- Purpose: closes the gap behind a vacuum brush, so that air and dirt enter from the front.
- It lies on the flat rear face of the brush hood, which is 328 mm long and whose lower edge is 7 mm above the floor.
- The hood has five M3 threads in a row, 76 mm apart and centred, 5 mm above that edge. A metal strip 10 mm high, flush with the edge, presses the part on.
- The gap at the front of the hood is also 7 mm.
- The hood is 60 mm wide inside, from front to rear. The plates on its two ends reach down to about 5 mm above the floor.
- Door strips up to 5 mm high pass under it, in both directions.
- Dry dirt, hard floors and short carpet, constant rubbing.
- 4,000 a year.

Rubbing and repeated bending call for rubber; EPDM sheet 1.5 mm thick does it. The lip is 328 mm long, like the hood, and hangs to 0.3 mm above the floor. That leaves 328 x 0.3 = 98 mm² open behind, against 328 x 7 = 2,296 mm² in front. Another 2 x 60 x 5 = 600 mm² or so stays open under the end plates, which the lip can't close. By area, then, about 77% of the air comes from the front, 20% from the ends and only 3% from behind.

Over a 5 mm door strip only 2 mm remains under the hood. The free 6.7 mm folds back, and at 1.5 mm thick it still fits through, whichever way the robot drives.

The upper 10 mm lies under the clamping strip, with five 3.4 mm holes for the screws. The part is a plain flat outline with 2 mm corners, so a steel-rule die cuts it from sheet in one stroke, and a worn lip is replaced by undoing five screws.

The model, in FreeCAD:

```python
"""Floor lip. Closes the hood behind the brush, so that the air comes in from the front.

Drawn where it stands in the robot: z = 0 is the floor, y points forward, the hood's rear face is at y = -128 and its middle at x = 7.
"""

import FreeCAD as App
import Part
from FreeCAD import Vector

CLEAR = {3: 3.4, 4: 4.5, 5: 5.5, 6: 6.6, 8: 9}  # clearance holes
BRUSH_Y = -93
HOOD_X = (-157, 171)
HOOD_R = 30
HOOD_LIP = 7
LIP_Z, LIP_T, LIP_WALL, LIP_STRIP, LIP_PITCH = (0.3, 17), 1.5, 5, (10, 2), 76  # the lip is clamped under a strip

LIP_Y, LIP_SCREWS = BRUSH_Y - HOOD_R - LIP_WALL, [(sum(HOOD_X) / 2 + k * LIP_PITCH, HOOD_LIP + LIP_STRIP[0] / 2) for k in range(-2, 3)]

lip = Part.makeBox(HOOD_X[1] - HOOD_X[0], LIP_T, LIP_Z[1] - LIP_Z[0], Vector(HOOD_X[0], LIP_Y - LIP_T, LIP_Z[0]))
lip = lip.makeFillet(2, [e for e in lip.Edges if abs(e.Length - LIP_T) < 1e-6])
lip = lip.cut([Part.makeCylinder(CLEAR[3] / 2, LIP_T, Vector(x, LIP_Y, z), Vector(0, -1, 0)) for x, z in LIP_SCREWS])

result = lip
Part.show(result)
```
